We need the half-housing that a breaker pole's parts are laid into, all from one side. A second half closes it. Poles stand side by side at 17.5 mm, with the seam 8.75 mm from the outer face.

Positions are from the rail's face and centre line:
- 2 mm handle axle: 57.5 mm forward, level.
- 2 mm switch pin, live at 400 V: 43 forward, 8.6 down.
- Trip lever's 4 mm journals: 49.5 forward, 3.5 up.
- Terminal cages, 12.6 mm across the pole and 8 mm high: 35.5 up and down. Each takes 2.8 Nm from its screw.

The rail is 35 x 7.5 mm with 1 mm lips. This half hooks the upper lip; a sprung slider takes the lower. The front passes a 46 mm window, and the case stays under 100 mm high. Six 2 mm rivets clamp both poles, and no live part may see them through the seam. Arc gas leaves at the upper rear. It works from -25 to 55 °C. Make 1,000,000 a year, cheaply.

Live parts and an arc call for a flame-retardant insulator, and a million a year for moulding: PA6-GF30 V0. The tool opens across the pole's width. Ribs, bosses and pin holes all point that way, and vents and driver holes are cut into the seam face, so no side cores are needed.

The flat side is 1.25 mm thick and the rim about 1.4 mm. Each rivet runs in a 5.7 mm boss. Its 3.9 mm spigot rises 4.5 mm past the seam, which locates the other half and hides the rivet. Where live parts lie near the seam, a 5 mm lip overlaps it too.

The switch pin's hole is blind and leaves 0.95 mm of plastic outside the live pin. Ribs 1.2 mm thick stop the terminal cages turning: 2.8 Nm / 12.6 mm = 222 N.

The rail recess is 35.4 mm. The hook reaches 2 mm down behind the upper lip, in a slot that narrows to 1.2 mm. The 45 mm nose leaves 0.5 mm above and below in the window.

The part in build123d (millimetres):

```python
"""Base.

X runs back to the rail's face (0), Y up from the foot, with the rail's centre line at 44,
and Z across from the seam (0), with the outer face at -8.75."""

from functools import cache
from math import cos, radians, sin
from build123d import *

def polar(centre, r, angle):
    return centre[0] + r * cos(radians(angle)), centre[1] + r * sin(radians(angle))


PITCH, HEIGHT, NOSE = 17.5, 88, 45
MID = HEIGHT / 2
SIDE, WALL, RIB, DRAFT, PLAY = 1.25, 1.4, 1.2, 0.6, 0.1
OUTSIDE = -PITCH / 2
FLOOR = OUTSIDE + SIDE
SHOULDER, BROW, FRONT = -44, -42.5, -58
NOSE_LOW, NOSE_TOP = MID - NOSE / 2, MID + NOSE / 2
RECESS, LIP_SLOT, HOOK, BACK = 35.4, 1.2, 2, 5.5  # hat rail EN 60715, 35 x 7.5
RAIL_LOW, RAIL_TOP = MID - RECESS / 2, MID + RECESS / 2
CHANNEL = -7  # floor of the rail slider's channel
CASE = [(BROW, 0), (CHANNEL, 0), (CHANNEL, 17), (-1, 17), (-1, RAIL_LOW), (0, RAIL_LOW), (0, RAIL_TOP),
        (LIP_SLOT, RAIL_TOP), (2.2, RAIL_TOP - HOOK), (BACK, RAIL_TOP - HOOK), (2.5, HEIGHT), (BROW, HEIGHT),
        (SHOULDER, NOSE_TOP), (FRONT + 1, NOSE_TOP), (FRONT, MID), (FRONT, 28.6), (FRONT + 0.5, 28.1),
        (FRONT + 1, NOSE_LOW), (SHOULDER, NOSE_LOW)]
ROOM = [(BROW, 0), (CHANNEL, 0), (CHANNEL, 17), (-1, 17), (-1, 27), (0, 28), (0, RAIL_TOP), (5.3, RAIL_TOP),
        (2.5, HEIGHT), (BROW, HEIGHT), (SHOULDER, NOSE_TOP), (FRONT + 1, NOSE_TOP), (FRONT, MID), (FRONT, 32),
        (FRONT + 1, NOSE_LOW), (SHOULDER, NOSE_LOW)]
FIN = [(CHANNEL, 0), (7, 0), (7, 8), (2.5, 11.5), (2.5, RAIL_LOW), (CHANNEL, RAIL_LOW)]
RIVETS = [(-40.5, 72.7), (0.5, 68.5), (-49.5, 60), (-8, 37.5), (-22, 15.6), (-40.5, 17)]
RIVET_HOLE = 2.4
RIVET_HEAD = 4.6
RIVET_SINK = 0.7
BOSS, SPIGOT_D, SPIGOT = 5.7, 3.9, 4.5
LAP, LAP_ZONES = 5, [(-60, -41, 20.2, 36), (-60, -41, 63.2, 69.5), (-3, 0.5, 30, 65)]
PEG_HOLES, JIG_HOLE = [(-54.5, 60), (-6.5, 20.6)], (-11, 14.8)
BLANK_D = 11.4
BLANK_T = 1
PORT = (3.2, 5.4, -1.7, 1.7)
PORT_AT = 105
VENTS, VENT_PITCH, MARKS = 85.6, 2.2, [((-27.5, 43.5), 4), ((-50, 35.5), 2.5)]
DUCT = ([(-26.7, 59.4), (-6.4, 59.4), (-6.4, 75.3)], 1.8, 0, 0.5)  # the exhaust's wall
TERMINALS = (MID - 35.5, MID + 35.5)
DRIVER_HOLE, STRAP_AT, MOUTH, ENTRY = 7.6, -14.5, (-39.5, -12.8), 8.6
COLLAR, COLLAR_BORE = -39.45, 7
COMB_GAP = 1.8
CAGE_T = 2
STRIP_W = 7
STRAP = ([(STRAP_AT, 3.2), (STRAP_AT, 19.25), (-23.5, 19.25)], 1.5, 8, 1.2)
CAGE_BACK = (STRAP[1] + CAGE_T) / 2 + COMB_GAP
RUNNER = ([(-23.5, 20.5), (-16, 20.5), (-11.3, 40.9), (-2.5, 42.6), (-2.5, 56)], 1, STRIP_W, 1)
FIXED = ([(-31.8, 35.6), (-20, 35.6), (-20, 40.7), (-26.45, 42.7), (-26.45, 54.5)], 1.5, STRIP_W, 1.2)
YOKE = ([(-38.2, 40.6), (-27.8, 40.6), (-27.8, 57.9), (-35, 57.9)], 1.2, STRIP_W, 0.8)
AXLE, CHEEK_R, DRUM_R, DRUM_W, SWING = (-57.5, MID), 6.8, 5.8, 9, 86
STALK = 4.2
PIN_D = 2
PIN_L = 14
RUN = 0.15
CARRIER_PIN_Z = -7.8
LATCH_PIN_Z = -4.4
PIVOT = (-43, 35.4)
ELBOW = (-53.2, 32.4)
ELBOW_ON = (-51.2, 28.6)
TRIP = (-49.5, 47.5)
OVERRUN = 5
ARM_T = 2
CARRIER_Z = (-4.4, -1.15)
LEVER_Z = (3.9, 5.3)
PAD_Z = 6.5
JOURNAL = 4
SPRING_AT, SPRING_SEAT, RESET_AT = (-46, 23.35), 32, (-44.2, 40.3, 2.3)
WIRE = 0.4
WIRE_R = 2.4
COIL_AT = (-35, 43)
CORE_AT = (COIL_AT[0], 41.2)
CORE_L = 6.5
PLUNGER_L = 8.7
STROKE = 3.1
PLUNGER_TOP = CORE_AT[1] + CORE_L + STROKE + PLUNGER_L
FRAME, FRAME_AT, FRAME_RIBS = (17.8, 13, 1.5), (-16.6, 60.3), 15.6
ADJUSTER = (STRAP_AT + (STRAP[1] + COMB_GAP) / 2, FRAME_AT[1] + FRAME[2])
KEYWAY = 1.8
LINER_T, LINER_PEGS = 1.5, [(-23, 38.7), (-12, 26)]
LINER_Z = STRIP_W / 2 + PLAY + LINER_T
SLIDER_AT = (-4, 5)
CONTACT_SPRING = (0.7, 4.4, 6, 10.4, SPRING_SEAT - SPRING_AT[1])  # 5 N at the contact
CUT = Mode.SUBTRACT


def rise(sketch, start, end, mode=Mode.ADD, draft=DRAFT):
    """Extrudes a sketch from one level of Z to another, narrowing by the draft."""
    root = Plane((0, 0, start), z_dir=(0, 0, end - start))
    prisms = extrude(Pos(0, 0, start) * sketch, abs(end - start), root.z_dir, mode=Mode.PRIVATE).solids()
    add([s.draft(s.faces().filter_by(Plane.XY, reverse=True), root, draft) if draft else s for s in prisms], mode=mode)


def discs(d, *centres):
    with BuildSketch() as s:
        with Locations(*centres):
            Circle(d / 2)
    return s.sketch


def boxes(*spans):
    """Rectangles, each as (x from, x to, y from, y to)."""
    with BuildSketch() as s:
        for x0, x1, y0, y1 in spans:
            with Locations(((x0 + x1) / 2, (y0 + y1) / 2)):
                Rectangle(x1 - x0, y1 - y0)
    return s.sketch


def outline(points, radius=0):
    with BuildSketch() as s:
        Polygon(*points, align=None)
        if radius:
            fillet(s.vertices(), radius)
    return s.sketch


def both_ends(*spans):
    """Rectangles at the lower terminal, and their mirror images at the upper one."""
    return [*spans, *[(x0, x1, HEIGHT - y1, HEIGHT - y0) for x0, x1, y0, y1 in spans]]


def opposed(sketch, centre=(0, 0), angle=0):
    """Two copies of a sketch, half a turn apart about a centre."""
    with BuildSketch() as s:
        with Locations(centre), PolarLocations(0, 2, angle):
            add(sketch)
    return s.sketch


def corners(sketch, *points):
    return [sketch.vertices().sort_by_distance((*p, 0))[0] for p in points]


def band(form, play=0):
    """The edge view of a bent strip."""
    path, t, _, r = form
    with BuildSketch() as s:
        with BuildLine():
            FilletPolyline(*path, radius=r + t / 2)
        trace(line_width=t + 2 * play)
    return s.sketch


def case_outline():
    with BuildSketch() as s:
        Polygon(*CASE, align=None)
        add(discs(2 * CHEEK_R, AXLE))
        fillet(corners(s, (FRONT, MID + CHEEK_R), (FRONT, MID - CHEEK_R)), 3)
        fillet(corners(s, (BROW, HEIGHT), (2.5, HEIGHT), (FRONT + 1, NOSE_LOW)), 1.2)
        fillet(corners(s, (BROW, 0), (FRONT + 1, NOSE_TOP), (BACK, RAIL_TOP - HOOK)), 0.6)
    return s.sketch


def lap(outer, inner):
    """A band inside the rim, where live parts lie near the seam: the halves overlap there"""
    with BuildSketch() as s:
        for depth, mode in ((outer, Mode.ADD), (inner, CUT)):
            add(offset(outline(CASE), -depth, kind=Kind.INTERSECTION, mode=Mode.PRIVATE), mode=mode)
        add(boxes(*LAP_ZONES), mode=Mode.INTERSECT)
        add(boxes((CHANNEL - inner, CHANNEL - outer, 1.8, 15.5)))  # behind the lower cage
    return s.sketch


def shell_side():
    """The flat side, with the fin that guides the rail slider."""
    with BuildSketch() as side:
        add(case_outline())
        Polygon(*FIN, align=None)
        fillet(corners(side, *FIN[1:4]), 1)
    with BuildSketch() as guide:
        add(side.sketch)
        add(boxes((LIP_SLOT + 0.2, 8, 0, RAIL_LOW), (-2.2, -1, 0, 17.5)), mode=Mode.INTERSECT)
        add(boxes((2.2, 3.8, 0.8, 4), (4.6, 6.2, 0.8, 4)), mode=CUT)
        Polygon((2.2, 4.8), (6.2, 4.8), (6.2, 7.4), (2.2, 10.4), align=None, mode=CUT)
    with BuildSketch() as panels:
        add(boxes((-34.5, -28, 10, 22.5), (-56, -45, 24, 39.5)))
        fillet(panels.vertices(), 1.2)
    with BuildPart() as p:
        rise(side.sketch, FLOOR, OUTSIDE, draft=3)
        rise(guide.sketch, FLOOR, -6.2, draft=0)
        rise(boxes((-6.4, -4, 6, 14), (MOUTH[0], -27.5, -1, 1.4), (-24.5, -21.5, -1, 2),
                   (MOUTH[0], -37.5, 86.5, 89), (MOUTH[0], -17, 87.2, 89)), OUTSIDE, FLOOR, CUT, 0)
        rise(discs(1.4, (AXLE[0] - 4.7, MID)), OUTSIDE, FLOOR, CUT, 0)  # for a seal or lock-off clip
        rise(boxes((-40.5, -27.5, -1, 3.2), (-9.5, CHANNEL, -1, 1), (-70, FRONT - 0.8, 30, 58))
             + discs(1.2, (-2.7, MID)), OUTSIDE, OUTSIDE + 0.4, CUT, 0)
        rise(panels.sketch, OUTSIDE, OUTSIDE + 0.15, CUT, 0)
        for at, d in MARKS:  # shallow round fields
            rise(discs(d, at), OUTSIDE, OUTSIDE + 0.25, CUT, 0)
    return p.part


def shell_wall():
    """The rim, with the handle's window, the terminal mouths and the driver holes."""
    with BuildSketch() as room:
        Polygon(*ROOM, align=None)
        offset(amount=-WALL, kind=Kind.INTERSECTION)
        add(discs(2 * (CHEEK_R - RIB), AXLE))
    with BuildSketch() as window:
        apex = (STALK / 2 / sin(radians(SWING / 2)), 0)
        # The handle may overrun OFF, so that it always draws the latch to its stop
        with Locations(AXLE), Locations(Rot(0, 0, 0), Rot(0, 0, OVERRUN)):
            Polygon(apex, polar(apex, 16, 180 - SWING / 2), polar(apex, 16, 180 + SWING / 2), align=None)
        add(discs(2 * DRUM_R + 0.4, AXLE))
    with BuildPart() as p:
        rise(case_outline(), FLOOR, 0)  # the seam runs in the pole's middle all round
        rise(room.sketch, 0, FLOOR, CUT)
        rise(window.sketch, 0, -DRUM_W / 2 - 0.2, CUT)
        rise(boxes(*both_ends((*MOUTH, -1, 2))), 0, FLOOR, CUT)
        rise(boxes(*both_ends((MOUTH[1] - 1, CHANNEL - 2, -1, 2))), 0, -ENTRY / 2, CUT)
        # A collar keeps the opened screw's head out of a finger's reach
        rise(boxes(*both_ends((BROW, COLLAR, 4, 13))), FLOOR, 0)
        with Locations(*[(BROW, z) for z in TERMINALS]):
            Cylinder(DRIVER_HOLE / 2, 4, rotation=(0, 90, 0), mode=CUT)
            Cylinder(COLLAR_BORE / 2, 8, rotation=(0, 90, 0), mode=CUT)
    return p.part


def shell_ribs():
    """Partitions, guides, and ribs that are notched for the conductors"""
    x, seat, back = SPRING_AT[0], CONTACT_SPRING[1] / 2 + 0.2, STRAP_AT + CAGE_BACK + CAGE_T / 2 + PLAY
    (length, width, t), (middle, bed) = FRAME, FRAME_AT
    with BuildPart() as p:
        # Terminal chambers, the slider spring's ledge and the contact spring's cradle
        rise(boxes(*both_ends((BROW, CHANNEL, 12.7, 13.9), (back, CHANNEL - 0.8, WALL, 13.9)), (-26.7, -25.5, 54.6, 59),
                   (CHANNEL - 0.5, -1, SLIDER_AT[1] - WALL, SLIDER_AT[1]), (x - seat - 0.9, x - seat, NOSE_LOW + 1, 24.4),
                   (x + seat, -41.2, NOSE_LOW + 1, 24.4), (-43, -41.2, 18, NOSE_LOW + WALL)), FLOOR, 0)
        # The exhaust is walled off from the thermal release all the way to the vents
        rise(band(DUCT), FLOOR, 0)
        # A ledge keeps a busbar pin from the gap behind the cage
        rise(boxes(*both_ends((back - CAGE_T, back + 1, 3.1, 4.3))), FLOOR, 0)
        # Guides of the cages, the contact arm and its spring; pocket of the arc chute
        rise(boxes(*both_ends((-41.8, back + 1, 3.1, 4.3))), FLOOR, -4.8)
        rise(boxes(*both_ends((-30, back + 1, 7.9, 9.1))), FLOOR, -ENTRY / 2 - CAGE_T - 0.2)
        rise(boxes((-30.6, -29.4, 24.5, 30)), FLOOR, -ARM_T / 2 - 0.3)
        rise(boxes((x - 0.6, x + 0.6, NOSE_LOW + 1, 26.5)), FLOOR, -seat)
        rise(boxes((-24, -5, 56.1, 57.1), (-24, -12, 42.9, 43.9)), FLOOR, -6)
        rise(boxes(*both_ends((STRAP_AT - 2, STRAP_AT + 2, 3.25, 4.3), (-22.6, -21.4, 13.5, 20.9)), (-22.6, -21.4, 20.5, 22.2),
                   (-31.8, -30.8, 33.8, 37.6), (-29.3, -25.9, 48.4, 49.6), (-3.1, -1, 50, 51.2)), FLOOR, -2.7)
        for form in (STRAP, RUNNER, FIXED, YOKE):
            rise(band(form, PLAY), 0, -form[2] / 2 - PLAY, CUT)
        rise(band(STRAP, PLAY).mirror(Plane.XZ.offset(-MID)), 0, -STRAP[2] / 2 - PLAY, CUT)
        # The bimetal's frame wedges without play into two tapering slots
        ends = (middle - FRAME_RIBS / 2, middle + FRAME_RIBS / 2)
        rise(boxes(*[(end - 0.7, end + 0.7, bed - 1, bed + t + WALL) for end in ends]), FLOOR, -4)
        rise(boxes((middle - length / 2, middle + length / 2, bed, bed + t)), -4, -width / 2 - PLAY, CUT)
        # A key reaches the calibration screw of the closed pole through the upper busbar entry
        rise(boxes((ADJUSTER[0] - KEYWAY / 2, ADJUSTER[0] + KEYWAY / 2, 73, 76)), 0, -KEYWAY / 2, CUT)
    return p.part


@cache
def shell():
    """What base and cover have in common, lying on its outer side."""
    parts = [shell_side(), shell_wall(), shell_ribs()]
    with BuildPart() as p:
        add(parts)
        rise(discs(BOSS, *RIVETS) + discs(5.4, *PEG_HOLES) + boxes((-13.1, -8, 12.7, 17)), FLOOR, 0)
        rise(discs(3, *LINER_PEGS), FLOOR, -LINER_Z)
        # Accessory opening with the trip lever's bearing, and the pocket for an accessory's catch
        rise(discs(BLANK_D + 2, TRIP) + boxes((-2.2, 2.6, 77.8, 82.2)), FLOOR, -PAD_Z)
        rise(discs(BLANK_D, TRIP) + boxes((-1.2, 1.2, 78.8, 81.2)), OUTSIDE, OUTSIDE + BLANK_T, CUT, 0)
        rise(discs(RIVET_HEAD + 0.4, *RIVETS) + discs(4.2, *PEG_HOLES), OUTSIDE, OUTSIDE + RIVET_SINK, CUT, 0)
        rise(discs(RIVET_HOLE, *RIVETS), OUTSIDE, FLOOR, CUT, 0)
        rise(discs(2.2, JIG_HOLE) + discs(2.8, *PEG_HOLES) + discs(JOURNAL + 0.2, TRIP), OUTSIDE, 0, CUT, 0)
        rise(opposed(boxes(PORT), TRIP, PORT_AT), OUTSIDE, 0, CUT, 0)  # for the coupler or the blank
    return p.part


def axle_boss(top):
    rise(discs(4, AXLE), FLOOR, top)
    rise(discs(PIN_D + PLAY, AXLE), top, -PIN_L / 2 - PLAY, CUT, 0)
    rise(discs(1.4, AXLE), OUTSIDE, 0, CUT, 0)


def duct_lap(play):
    """The gas side of the exhaust's wall, on which the halves overlap"""
    (left, y), _, (x, top) = DUCT[0]
    half = DUCT[1] / 2 + play
    return boxes((left - play, x + half, y - half, y + play / 4), (x - play / 4, x + half, y - half, top + play))


def pin_skid(top):
    """Carrier and latch run between two of these, which keep them on their pins"""
    with BuildSketch() as s:
        SlotCenterPoint((Vector(ELBOW) + Vector(ELBOW_ON)) / 2, ELBOW, RIB)
    rise(s.sketch, FLOOR, top)


def vents(*rows):
    rise(boxes(*[(1, 5, VENTS - VENT_PITCH * k - 0.6, VENTS - VENT_PITCH * k + 0.6) for k in rows]), 0, -1.6, CUT)


x, y, z = RESET_AT
with BuildPart() as p:
    add(shell())
    vents(0, 1, 2)
    axle_boss(-3.1)
    rise(discs(5, PIVOT), FLOOR, CARRIER_Z[0] - PLAY)
    rise(discs(PIN_D, PIVOT), 0, CARRIER_PIN_Z, CUT, 0)
    rise(discs(1.8, *LINER_PEGS), -LINER_Z, LINER_Z - 0.2)  # both arc side plates go over these
    # Spigots locate the cover and sleeve the rivets across the seam
    rise(discs(SPIGOT_D, *RIVETS), 0, SPIGOT)
    rise(discs(RIVET_HOLE, *RIVETS), FLOOR, SPIGOT, CUT)
    rise(lap(0.82, 1.9), FLOOR, LAP)
    rise(duct_lap(0), FLOOR, LAP / 2)
    pin_skid(LATCH_PIN_Z - RUN)
    # The stops of latch and carrier, and the seats of two springs
    rise(outline([(x - 2.7, 36.05), (x - 1.55, 36.45), (x - 1.55, y), (x - 2.7, y)]), FLOOR, LEVER_Z[0] - 0.3)
    rise(boxes((-49.8, -47.8, 36, 37.6)), FLOOR, CARRIER_Z[1] - 0.2)
    rise(discs(1.6, (AXLE[0] + WIRE_R + WIRE / 2 + 0.8, MID + 7.8)), FLOOR, -5, draft=0)
    rise(boxes((x - 2.7, x + 2.7, y - RIB, y), (x - 2.7, x - 1.55, y - RIB, y + 1.2),
               (x + 1.55, x + 2.7, y - RIB, y + 1.2)), FLOOR, LEVER_Z[0] - 0.3)
    rise(boxes((x - 0.55, x + 0.55, y - 0.5, y + 5)), FLOOR, z - 1.5)
    rise(boxes((-38, -32.5, PLUNGER_TOP - 0.05, PLUNGER_TOP + RIB)), FLOOR, 1.2)  # the plunger's stop

result = p.part
```
